This bar is the doorsill between a transfer chamber and a glove box, 200 a year. With heights from its underside, depths from its box face and lengths from its middle, it meets: corner pieces at ±110 mm with 16.7 mm square legs 22 mm long; a 20 mm gasket on the face; rivet nuts for 6 mm holes there, 8.5 mm up at ±45 mm; behind, a 3 mm floor pane in 7 mm rubber edging, centred 5 mm up, and two 7 mm guide rods, 14.5 mm up at ±60 mm; and a latch below on 4 mm rivets, 10 mm deep at ±60 mm. A sliding tray stops against it at 32 mm depth and loads the rods here with 46 N, the bar may not rise above 20 mm, and crossing lips fill the last 12 mm at each end beyond 20 mm depth.

Many parts meet on this short bar, so I start from a 20 mm square tube with 1.5 mm walls. Its 17 mm hollow takes the corner legs with 0.15 mm of adhesive all round.

Two 12 mm lips at the back form a 7 mm groove for the floor pane and its rubber. Their tips lie 32 mm deep, so the upper one is also the tray stop. They are cut back 12 mm at each end for the crossing lips. The extruded section has a second pair, pointing up; I mill it off over the full 220 mm to keep the doorway free.

The rod holes, 7.1 mm, pierce only the rear wall, so the rods end inside the tube and the gasket face stays unbroken there. Each bears 23 N on 7 x 1.5 mm, about 2 MPa.

6063 aluminium extrudes well in this thin, grooved shape. The bar is sawn, milled, drilled and anodised.

The model, in build123d:

```python
"""Inner sill, drawn on end: x is the depth from the box face, y the height from the underside, z the length from the middle."""

from math import cos, radians, sin
from build123d import *

CORE = 20
LIP = 12
EDGE_R = 1.5
WALL, GROOVE = 1.5, 7
FACE = CORE + LIP
SQUARE = (90, CORE)
CH_D = 260
MOUNTS_ACROSS = (-45, 45)
MOUNT_LINE = 8.5
NUT_HOLE = 6
LATCH_RIVET = 4
LATCH_RIVETS = (-60, 60)
RIVET_PLAY = 0.1
ROD_D = 7
ROD_Z = 14.5
RODS = (-60, 60)
X, Y, Z = Vector(1, 0, 0), Vector(0, 1, 0), Vector(0, 0, 1)
LOW = (Align.CENTER, Align.CENTER, Align.MIN)


def row(x, y, way, places, d, depth=2 * WALL):
    return [(Vector(x, y, z), way, d, depth) for z in places]


BAR_MOUNT_HOLES = row(0, MOUNT_LINE, X, MOUNTS_ACROSS, NUT_HOLE)
ROD_HOLES = row(CORE, ROD_Z, -X, RODS, ROD_D + 0.1)
LATCH_HOLES = row(CORE / 2, 0, Y, LATCH_RIVETS, LATCH_RIVET + RIVET_PLAY)
BAR_NOTCHES = [(X, -1), (X, 1)]
DOORWAY_NOTCHES = BAR_NOTCHES + [(Y, 0)]


def bisector(angle):
    return Plane((0, 0, 0), z_dir=(sin(radians(angle / 2)), -cos(radians(angle / 2)), 0))


def kite(angle, arm, inset=0):
    """The tube of a frame bar, or what lies inset within it."""
    with BuildSketch() as sketch:
        with Locations((0, inset)):
            Rectangle(arm - inset, CORE - 2 * inset, align=Align.MIN)
        split(bisect_by=bisector(angle))
        mirror(about=bisector(angle))
        if not inset:
            fillet(vertices().sort_by_distance((0, 0, 0))[0], EDGE_R)
    return sketch.sketch


def lips(arm, depth=LIP):
    with BuildSketch() as sketch:  # the die rounds their tips to R0.4
        with Locations((arm, 0), (arm, WALL + GROOVE)):
            Rectangle(depth, WALL, align=Align.MIN)
    return sketch.sketch


def frame_section(angle, arm, grooves=2):
    with BuildSketch() as sketch:
        add(lips(arm))
        if grooves == 2:
            mirror(about=bisector(angle))
        add(kite(angle, arm))
        add(kite(angle, arm, WALL), mode=Mode.SUBTRACT)
    return sketch.sketch


def bar(section, length, notches=(), holes=()):
    with BuildPart() as part:
        extrude(section, length / 2, both=True)
        for way, end in notches:
            with Locations(way * CORE + Z * end * length / 2):
                Box(FACE, FACE, 2 * LIP if end else length, align=(Align.MIN, Align.MIN, Align.CENTER), mode=Mode.SUBTRACT)
        for mouth, way, d, depth in holes:
            with Locations(Plane(mouth, z_dir=way)):
                Cylinder(d / 2, depth, align=LOW, mode=Mode.SUBTRACT)
    return part.part


length = CH_D - 2 * CORE
notches = DOORWAY_NOTCHES
holes = ROD_HOLES + BAR_MOUNT_HOLES + LATCH_HOLES

result = bar(frame_section(*SQUARE), length, notches, holes)
```
